- Load-bearing shin of a prosthetic leg for a 150 kg wearer. 1,000 a year; rain and sweat.
- Datum: knee axis; x across, y forward, z up.
- Knee: a head 46 mm wide swings between two axle carriers of 25 mm diameter, whose flanges lie at x = ±38. Only the left flange may bear on the frame; the right one stays clear. 32 mm caps cover them. When straight, the head lands at z = -8, y = 21 to 34, with 7.4 kN.
- Damper: pivots on two M14 × 1 stub shafts at z = -152, shoulders at x = ±35; 12.5 kN in all. It goes in from behind.
- Bottom, z = -288: a bonded tube clamp with a 40 mm sleeve reaching 46 mm up, under 199 N m at each step.
- Inside: board case on four screws, x = ±19, z = -51 and -114, y = 27; battery, 34 × 52 mm, centred at z = -213, front at y = 20; its holder screws on at x = ±21.9, y = 10, z = -199.
- Charging socket, 8 mm, in front at z = -174. A screwed cover closes the back.
- Room: 105 mm wide, 115 mm deep.

Many bosses and ribs inside a thin curved wall suit a casting, and 1,000 a year pays for a permanent die. A356, heat treated to T6, gives the strength. The frame is a half shell with 3 mm walls, open behind: the damper goes in there and the die's core draws out there, with 1.5° of draft.

The head's 7.4 kN lands on a ledge 15 mm deep, a beam from ear to ear with 6 mm radii at its ends. Four gussets lead the load down the front wall. Bosses 26 mm high carry the stub shafts and are tied together across the front.

Below them the open section is weakest at its rear edges. These are thickened and sweep into the clamp's ring on radii of 18 and 45 mm. Beside the lower pivots I estimate 122 MPa, against a fatigue limit near 125 under pulsating load, so this needs a cyclic test.

The axle carriers' seats, threads, the ledge's top and the 40 mm bore, 49 mm deep, are machined after casting.

The model, in build123d:

```python
"""Frame."""

import math
from bisect import bisect
from functools import cache
from itertools import accumulate
from build123d import *

PIVOT_Y, PIVOT_Z = 0, -152  # lower damper pivot
LEAD = 0.5  # lead-in of bores and shafts
SEAL_LEAD, SEAL_ANGLE = 0.45, 30
PITCH = {2.5: 0.45, 3: 0.5, 4: 0.7, 5: 0.8, 6: 1, 8: 1.25}
NOSE_Z = -8
INSERT_D = 25
INSERT_FLANGE = 28
FLANGE_RELIEF = 0.4  # the left insert seats on its ear, the right one on the axle alone
RECESS_D, RECESS_X, PRY_D = 32, 38, 5
CAP_GROOVE = RECESS_D + 1.6
CAP_GROOVE_W = 1.6
FRAME_L, FRAME_WALL, COVER_WALL = 288, 3, 2.3
SEAM_Y = -22  # at the knee axis; the seam runs straight to the tube's axis
SHIN_SECTIONS = [(-24, 41, -50, 32, 5, 3), (0, 44, -55, 35, 5, 3), (45, 46, -62, 37, 4.2, 3), (88, 46, -64, 37, 3.6, 3), (125, 43, -59, 36, 3.4, 2.8),
                 (165, 38, -48, 34, 3.1, 2.5), (205, 33, -36, 32, 2.8, 2.2), (245, 29, -29, 30, 2.5, 2.1), (FRAME_L + 2, 27, -27, 29, 2.3, 2)]
EAR_R, EAR_X, EAR_FOOT, EAR_FADE = 21, 31.5, -23, 12
EAR_BEVEL_X, EAR_ANGLE = 38.5, 42  # each ear narrows toward its rim; its round ends at that angle in front
EAR_SEAM_D, EAR_SEAM_DEEP = 2, 0.6  # a round groove across the back of each ear, at its foot
CAST_DRAFT = 1.5
LEDGE_Y, LEDGE_T, LEDGE_W, LEDGE_STEP, LEDGE_FILLET = 21, 15, 42, 1, 6  # the extension stop, a beam from ear to ear
GUSSET_XS, GUSSET_T, GUSSET_TOP, GUSSET_Z, HAUNCH_Y = (-16.5, -5.5, 5.5, 16.5), 3.5, -16, -46, 29.5  # lead its load down the front wall
RING_H, SLEEVE_D = 35, 40
TRUNNION_X, TRUNNION_BOSS, TRUNNION_SEAT, TRUNNION_BACK = 23, 26, 35, -13
BRIDGE_Y = 25.5  # ties the two trunnion bosses together across the front wall
RUN_OUT_R, SWEEP_R, SWEEP_Z, FLANK_BACK = 18, 45, -222, -28
BEAD_LINE = [(9, -255), (21, -238, -RUN_OUT_R), (25, -218), (25.8, -205), (30.4, -163), (41.9, -118)]  # x and z of the thick flanks, which lap into the cover below the trunnions
SEAT_DEEP = 49  # the sleeve's seat is bored on through the run-outs
LUG_W, LUG_T, LUG_LAP, LUG_PLAY, LUG_SCREW, LUG_ZS = 8, 5, 10, 0.1, 5.5, (-74, -270)  # cover screws
LAP_PLAY = 0.6  # between cover and casting, away from the screws
BOARD_Y = 24.5
BOARD_Z = -87
BOARD_HOLES = [(x, y) for x in (-19, 19) for y in (-27, 36)]
BOSS_D, BOARD_TAPPED, HOLDER_TAPPED = 7, 5, 8
CASE_WALL = 1.5
CASE_UNDER = 0.8
CASE_Y = BOARD_Y + CASE_UNDER + CASE_WALL
PACK_Y = 20
HOLDER_Y = 10
HOLDER_EAR_X = 21.9
HOLDER_EAR_Z = -199
PACK_RIB_ZS, PACK_RIB_T = (-198, -228), 4
PORT_D = 8
PORT_Z = -174
STUB_THREAD = 14
STUB_HEAD = 17
STUB_RECESS = STUB_HEAD + 0.5
POINT = math.tan(math.radians(31))  # height of a drill's point over its radius
UP = (Align.CENTER, Align.CENTER, Align.MIN)
DOWN = (Align.CENTER, Align.CENTER, Align.MAX)
DOWN_SHIN = Plane((0, 0, 0), x_dir=(0, 0, -1), z_dir=(0, 1, 0))


def section(x, y0, y1, z0, z1, n, mid, slope, side):
    """The outline across X at x: y0 to y1 wide at height mid, z0 to z1 high. n: 2 an ellipse, 3 full, 6 nearly square; (above, below) if they differ. Both halves lean in from mid by slope, the draft."""
    y, half, edges = (y0 + y1) / 2, (y1 - y0) / 2, []
    for high, power in zip((z1 - mid, z0 - mid), n if isinstance(n, tuple) else (n, n)):
        if abs(high) < 1e-6:
            edges.append(Edge.make_line((x, y1, mid), (x, y0, mid)))
            continue
        lean = min(slope * abs(high), 0.6 * half)
        turns = [k * math.pi / 400 for k in range(401)]
        rise = [abs(math.sin(t)) ** (2 / power) if 0 < k < 400 else 0 for k, t in enumerate(turns)]
        fine = [(x, y + (half - lean * r) * math.copysign(abs(math.cos(t)) ** (2 / power), math.cos(t)), mid + high * r) for t, r in zip(turns, rise)]
        run = [0, *accumulate(map(math.dist, fine, fine[1:]))]
        spots = [(bisect(run, s := run[-1] * k / 12) - 1, s) for k in range(1, 12)]
        points = [fine[0], *(tuple(a + (b - a) * (s - run[i]) / (run[i + 1] - run[i]) for a, b in zip(fine[i], fine[i + 1])) for i, s in spots), fine[-1]]
        ways = [Vector(0, -lean, way * high).normalized() * (run[-1] / 12) for way in (1, -1)]
        edges.append(Edge.make_spline(points, ways, parameters=list(range(13)), scale=False))
    return Wire([edges[side < 0], Edge.make_line((x, y0, mid), (x, y1, mid))] if side else edges)


def rounded(s, depth, how):
    """Rows that close the end s over depth: a "dome", a barrel about "y" or "z" (which narrows at its tip, for draft), or "flat" with an edge of that radius."""
    x, y0, y1, z0, z1, n, mid = s
    y, out = (y0 + y1) / 2, []
    for f in (0.12, 0.2, 0.3, 0.4, 0.5, 0.6, 0.7, 0.8, 0.87, 0.93, 0.97, 0.99, 1):
        fy, fz = {"dome": (f, f), "y": (1, f), "z": (f, 1 - (1 - f) ** 4 * 1.3), "flat": (1, 1)}[how]
        edge = abs(depth) * (1 - f) * (how == "flat")
        out.append((x + depth * (1 - math.sqrt(1 - f * f)), y + (y0 - y) * fy + edge, y + (y1 - y) * fy - edge, mid + (z0 - mid) * fz + edge, mid + (z1 - mid) * fz - edge, n, mid))
    return out


def even(rows):
    """Rows at even steps, on curves that pass through the given ones and never overshoot them: a loft through uneven sections bulges."""
    flat = [(*r[:5], *(r[5] if isinstance(r[5], tuple) else (r[5], r[5])), r[6]) for r in rows]
    steps = [math.hypot(b[0] - a[0], max(abs(v - u) for u, v in zip(a[1:5], b[1:5]))) for a, b in zip(flat, flat[1:])]
    rates = [[(v - u) / h for u, v in zip(a, b)] for a, b, h in zip(flat, flat[1:], steps)]
    slopes = [rates[0], *([2 * p * q / (p + q) if p * q > 0 else 0 for p, q in zip(a, b)] for a, b in zip(rates, rates[1:])), rates[-1]]
    out, count = [], min(max(round(sum(steps) / 15), 20), 40)
    for i in range(count):
        s, k = i * sum(steps) / (count - 1), 0
        while k < len(steps) - 1 and s > steps[k]:
            s, k = s - steps[k], k + 1
        t, h = s / steps[k], steps[k]
        r = [(1 + 2 * t) * (1 - t) ** 2 * a + t * (1 - t) ** 2 * h * p + t * t * (3 - 2 * t) * b + t * t * (t - 1) * h * q for a, b, p, q in zip(flat[k], flat[k + 1], slopes[k], slopes[k + 1])]
        out.append((*r[:5], (r[5], r[6]), r[7]))
    return out


def laid(rows, wall, start, end, past):
    rows = [(*r[:5], r[5] if len(r) > 5 else 2.5, r[6] if len(r) > 6 else (r[3] + r[4]) / 2) for r in rows]
    if wall:
        slope = lambda k, i: (rows[min(k + 1, len(rows) - 1)][i] - rows[max(k - 1, 0)][i]) / (rows[min(k + 1, len(rows) - 1)][0] - rows[max(k - 1, 0)][0])
        rows = [(r[0], *(r[i] + wall * math.hypot(1, slope(k, i)) * (1 if i % 2 else -1) for i in range(1, 5)), *r[5:]) for k, r in enumerate(rows)]
    for way, how in ((1, start), (-1, end)):
        first, rest = (rows[0], rows[1:]) if way > 0 else (rows[-1], rows[-2::-1])
        first = (first[0] + way * (wall if how else -past * bool(wall)), *first[1:])
        rows = ((rounded(first, way * max(how[0] - wall, 1), how[1]) if how else [first]) + rest)[::way]
    return even(rows)


def body(rows, wall=0.0, start=None, end=None, side=0, past=1.0, draft=1.5, at=Plane.XY):
    """A smooth solid along X through rows (x, y0, y1, z0, z1, n, mid); n and mid may be left off; mid = z0 (a flat bottom) is for solid bodies with square or dome ends only.
    start, end: (depth, "dome", "y", "z" or "flat") closes that end inside the first or last x, round or with an edge radius, and the next row lies further in than depth; None cuts it square and leaves it open.
    With wall: the room inside, which runs past an open end. side: 1 or -1 gives only what lies above or below mid; a room then reaches 1 past it, so that a half shell is the one less the other. at: where X, Y and Z lie."""
    rows = [(*r[:6], r[6] - side * bool(wall)) for r in laid(rows, wall, start, end, past)]
    near = [(rows[max(k - 1, 0)], rows[min(k + 1, len(rows) - 1)]) for k in range(len(rows))]
    steep = [min(math.hypot(1, max(abs(b[1] - a[1]), abs(b[2] - a[2])) / (b[0] - a[0])), 4) for a, b in near]
    return Solid.make_loft([at * section(*r, math.tan(math.radians(draft)) * s, side) for r, s in zip(rows, steep)])


def outline(points, plane=Plane.XY):
    """A closed sketch through the points; a third number is the radius of the arc that arrives there."""
    with BuildSketch(plane) as sketch:
        with BuildLine():
            for a, b in zip(points, points[1:] + points[:1]):
                if len(b) > 2:
                    RadiusArc(a[:2], b[:2], b[2])
                elif math.dist(a[:2], b) > 1e-6:
                    Line(a[:2], b)
        make_face()
    return sketch.sketch


def lead_length(wider=SEAL_LEAD):
    return wider / math.tan(math.radians(SEAL_ANGLE))


def polar(r, angle):
    return r * math.cos(math.radians(angle)), r * math.sin(math.radians(angle))


def hole(*steps, lead=0, point=False, over=0):
    """A stepped hole from z = 0 down: each step is a diameter, the depth at which it ends and, if a seal enters it, the width of its lead-in."""
    mouth = steps[0][0] / 2
    points, top = [(0, over), (mouth + lead, over), (mouth + lead, 0)], lead
    for d, depth, *wider in steps:
        points += [(d / 2 + w, -top) for w in wider] + [(d / 2, -top - lead_length(sum(wider))), (d / 2, -depth)]
        top = depth
    with BuildPart() as cutter:
        revolve(outline(points + [(0, -top - point * POINT * steps[-1][0] / 2)], Plane.XZ), Axis.Z)
    return cutter.part


def drilled_depth(d, depth):
    return depth + 2 * PITCH[d]


def tapped(d, depth, over=0):
    """A blind hole with a coarse thread."""
    return hole((d, depth), (d - PITCH[d], drilled_depth(d, depth)), point=True, over=over)


def facing(origin, normal):
    return Plane(origin, z_dir=normal)


def sides(x, y=0, z=0):
    """Two planes that face left and right."""
    return [Plane((side * x, y, z), x_dir=(0, side, 0), z_dir=(side, 0, 0)) for side in (-1, 1)]


def on_skin(skin, start, way):
    """The plane that touches a skin where a ray from inside leaves it."""
    point, normal = max(skin.find_intersection_points(Axis(start, way)), key=lambda hit: (hit[0] - Vector(start)).dot(Vector(way)))
    return Plane(point, z_dir=normal)


def drafted(points, y0, y1, draft=CAST_DRAFT):
    """A rib with that outline in x and z at y0, which widens toward y1."""
    with BuildPart() as rib:
        face = outline(points, Plane.XZ.offset(-y0)).face()
        extrude(face if face.normal_at().Y > 0 else -face, amount=y1 - y0, taper=-draft)
    return rib.part


def rectangle(x0, x1, z0, z1):
    return [(x0, z0), (x1, z0), (x1, z1), (x0, z1)]


def boss(x, z, y0, d=BOSS_D, length=20):
    """A cast boss with its top at y0, which runs forward into the wall."""
    return Solid.make_cone(d / 2, d / 2 + length * math.tan(math.radians(2 * CAST_DRAFT)), length, facing((x, y0, z), (0, 1, 0)))


def seam_y(z):
    return SEAM_Y * (1 + z / FRAME_L)


SHIN_ROWS = [(depth, -half, half, back, front, (n_front, n_back), seam_y(-depth)) for depth, half, back, front, n_front, n_back in SHIN_SECTIONS]
EAR_SLOPE = math.tan(math.radians(CAST_DRAFT))
EAR_TANGENT = polar(EAR_R, EAR_ANGLE)
EAR_LINE = [(-EAR_R, 0), (0, EAR_R, EAR_R), (*EAR_TANGENT, EAR_R), (44, -16.8)]
BOARD_BOSSES = [(x, BOARD_Z + y) for x, y in BOARD_HOLES]


@cache
def shin_skin(wall=0, side=0):
    return body(SHIN_ROWS, wall, side=side, draft=CAST_DRAFT, at=DOWN_SHIN)


@cache
def above_ears():
    with BuildPart() as waste:
        extrude(outline([(-40, -8), (seam_y(-8), -8), *EAR_LINE, (60, -16.8), (60, 40), (-40, 40)], Plane.YZ), amount=60, both=True)
    return waste.part


@cache
def between_ears(corner=LEDGE_FILLET):
    """The way of the head, over the ledge of the extension stop."""
    floor = NOSE_Z - LEDGE_STEP - (LEDGE_Y - SEAM_Y + 4) * EAR_SLOPE
    way = drafted(rectangle(-EAR_X, EAR_X, floor, 45), SEAM_Y - 4, 50, -CAST_DRAFT)
    way = way.fillet(corner, [way.edges().sort_by_distance((side * EAR_X, 0, floor))[0] for side in (-1, 1)])
    return way.cut(drafted(rectangle(-LEDGE_W / 2, LEDGE_W / 2, floor - 2, NOSE_Z + 0.5), LEDGE_Y, 55))


@cache
def cover_screws():
    return [on_skin(shin_skin(), (0, seam_y(z) - LUG_SCREW, z), (side, 0, 0)) for z in LUG_ZS for side in (-1, 1)]


@cache
def port_plane():
    return on_skin(shin_skin(), (0, 0, PORT_Z), (0, 1, 0))


def trunnion_plan(x0, x1):
    return rectangle(x0, x1, PIVOT_Z - TRUNNION_BOSS / 2, PIVOT_Z + TRUNNION_BOSS / 2)


def gusset(x0, x1, y):
    """A rib under the ledge, which begins at y and runs out in the front wall."""
    slope = facing((0, y, GUSSET_TOP), (0, GUSSET_TOP - GUSSET_Z, SHIN_SECTIONS[2][3] - FRAME_WALL + 1 - y))
    return drafted(rectangle(x0, x1, GUSSET_Z, GUSSET_TOP + 1), LEDGE_Y - 1, 45).split(slope)


def flank(side, stations, front):
    points = [(side * x, z, *(side * r for r in radius)) for x, z, *radius in (*stations, (60, stations[-1][1]), (60, stations[0][1]))]
    sweep_end = FLANK_BACK - 1, SWEEP_Z - math.sqrt(SWEEP_R**2 - (SWEEP_R + FLANK_BACK - 1 - TRUNNION_BACK) ** 2)
    with BuildPart() as rib:
        extrude(outline(points, Plane.XZ.offset(-FLANK_BACK)), amount=front - FLANK_BACK, dir=(-side * EAR_SLOPE, 1, EAR_SLOPE))  # the slant is its draft
        extrude(outline([(TRUNNION_BACK, 0), (TRUNNION_BACK, SWEEP_Z), (*sweep_end, SWEEP_R), (sweep_end[0], 0)], Plane.YZ), amount=70, both=True, mode=Mode.SUBTRACT)
    return rib.part.solid()


def frame_ribs():
    """What is cast onto the inside of the wall, in front of the seam."""
    ribs = [drafted(rectangle(-40, 40, NOSE_Z - LEDGE_T, 30), LEDGE_Y, 45), *(boss(x, z, CASE_Y) for x, z in BOARD_BOSSES)]
    ribs += [gusset(-LEDGE_W / 2, LEDGE_W / 2, HAUNCH_Y), *(gusset(x - GUSSET_T / 2, x + GUSSET_T / 2, LEDGE_Y + 1) for x in GUSSET_XS)]
    ribs.append(drafted(trunnion_plan(-40, 40), BRIDGE_Y, 40))
    ribs += [drafted(rectangle(-12, 12, z - PACK_RIB_T / 2, z + PACK_RIB_T / 2), PACK_Y, 36) for z in PACK_RIB_ZS]
    for side in (-1, 1):
        pad = [(EAR_X, 40), (EAR_X, EAR_FOOT), (47, EAR_FOOT - EAR_FADE), (60, EAR_FOOT - EAR_FADE), (60, 40)]
        ribs.append(drafted([(side * x, z) for x, z in pad], SEAM_Y - 4, 50))
        ribs.append(drafted(trunnion_plan(side * TRUNNION_X, side * 50), TRUNNION_BACK, 40))
        ribs.append(flank(side, BEAD_LINE, 36))
        ribs.append(drafted(rectangle(side * (HOLDER_EAR_X - 3.5), side * 40, HOLDER_EAR_Z - 4, HOLDER_EAR_Z + 4), HOLDER_Y, 36))
    return ribs


def inside_cover(play):
    return body([(*row[:6], row[6] + 1) for row in SHIN_ROWS], COVER_WALL + play, draft=CAST_DRAFT, at=DOWN_SHIN)


@cache
def frame_laps():
    """What reaches across the seam into the cover: the ring for the tube clamp, the backs of the flanks and trunnion bosses, and four screw lugs."""
    laps, lugs = [drafted(rectangle(-40, 40, -FRAME_L - 6, RING_H - FRAME_L), -36, 36)], []
    laps += [drafted(trunnion_plan(side * TRUNNION_X, side * 50), TRUNNION_BACK, 0) for side in (-1, 1)]
    laps += [flank(side, BEAD_LINE[:-1], 0) for side in (-1, 1)]
    for screw in cover_screws():
        x, z = screw.origin.X, screw.origin.Z
        lugs.append(drafted(rectangle(x - math.copysign(COVER_WALL + LUG_T, x), 1.5 * x, z - LUG_W / 2, z + LUG_W / 2), seam_y(z) - LUG_LAP, 40))
    return [*inside_cover(LAP_PLAY).intersect(laps[0].fuse(*laps[1:])).solids(), *inside_cover(LUG_PLAY).intersect(Compound(lugs)).solids()]


@cache
def frame_room():
    return shin_skin(FRAME_WALL, 1).cut(*frame_ribs()).solids().sort_by(SortBy.VOLUME)[-1]


def ring_core():
    """The cast hole of the tube clamp's sleeve."""
    return Solid.make_cone(SLEEVE_D / 2 - 0.7, SLEEVE_D / 2 - 2.2, SEAT_DEEP + 3, Plane.XY.offset(-FRAME_L - 7))


@cache
def frame_casting():
    with BuildPart() as casting:
        add(shin_skin(0, 1))
        add([above_ears(), between_ears()], mode=Mode.SUBTRACT)
        add(frame_room(), mode=Mode.SUBTRACT)
        add(frame_laps())
        add(ring_core(), mode=Mode.SUBTRACT)
    return casting.part


def ear_bevel():
    """The bevel round the right ear, with the cutter's run-out at both ends."""
    r, x, high = EAR_R + 1, EAR_BEVEL_X - 1, 8
    start = Plane((0, 0, 0), x_dir=(0, *polar(1, EAR_ANGLE)), z_dir=(0, *polar(1, EAR_ANGLE - 90)))
    with BuildPart() as bevel:
        revolve(outline([(r, x), (r + high, x + high), (r - high, x + high)], start), Axis.X, 180 - EAR_ANGLE)
        with Locations(*[facing((x, *polar(r, angle)), (1, 0, 0)) for angle in (EAR_ANGLE, 180)]):
            Cone(0, high - 0.01, high - 0.01, align=UP)
    return bevel.part


with BuildPart() as machined:
    add([ear_bevel(), ear_bevel().mirror(Plane.YZ)])
    with Locations(facing((0, 0, -FRAME_L), (0, 0, -1))):
        Box(100, 100, 10, align=UP)
        add(hole((SLEEVE_D, SEAT_DEEP), lead=LEAD))
    with Locations((0, LEDGE_Y + 10, NOSE_Z)):
        Box(LEDGE_W + 3, 30, 2, align=UP)
    with Locations((0, seam_y(EAR_FOOT) + EAR_SEAM_DEEP - EAR_SEAM_D / 2, EAR_FOOT)):
        Cylinder(EAR_SEAM_D / 2, 100, rotation=(0, 90, 0))
    with Locations(*sides(RECESS_X)):
        Cylinder(RECESS_D / 2, 10, align=UP)
        Cylinder(CAP_GROOVE / 2, CAP_GROOVE_W, align=UP)
        add(hole((INSERT_D, 9), lead=LEAD))
    with Locations(sides(RECESS_X - FLANGE_RELIEF)[1]):
        add(hole((INSERT_D, 1), lead=LEAD))
        Cylinder(INSERT_FLANGE / 2 + 0.25, 1, align=UP)
    with Locations(*sides(RECESS_X, 0, -RECESS_D / 2 - 0.5)):  # lets a blade under the side cap
        Cylinder(PRY_D / 2, 10, align=UP)
    with Locations(*sides(TRUNNION_SEAT, PIVOT_Y, PIVOT_Z)):
        Cylinder(STUB_RECESS / 2, 10, align=UP)
        Cylinder(STUB_THREAD / 2, 16, align=DOWN)
    with Locations(*[facing((x, CASE_Y, z), (0, -1, 0)) for x, z in BOARD_BOSSES]):
        add(tapped(2.5, BOARD_TAPPED))
    with Locations(*[facing((side * HOLDER_EAR_X, HOLDER_Y, HOLDER_EAR_Z), (0, -1, 0)) for side in (-1, 1)]):
        add(tapped(3, HOLDER_TAPPED))
    with Locations(*cover_screws()):
        Cylinder(1.5, COVER_WALL + LUG_T + 2, align=DOWN)
    with Locations(port_plane()):
        add(hole((PORT_D + 0.1, FRAME_WALL + 2), over=1))
with BuildPart() as frame:
    add(frame_casting())
    add(machined.part, mode=Mode.SUBTRACT)

result = frame.part
```
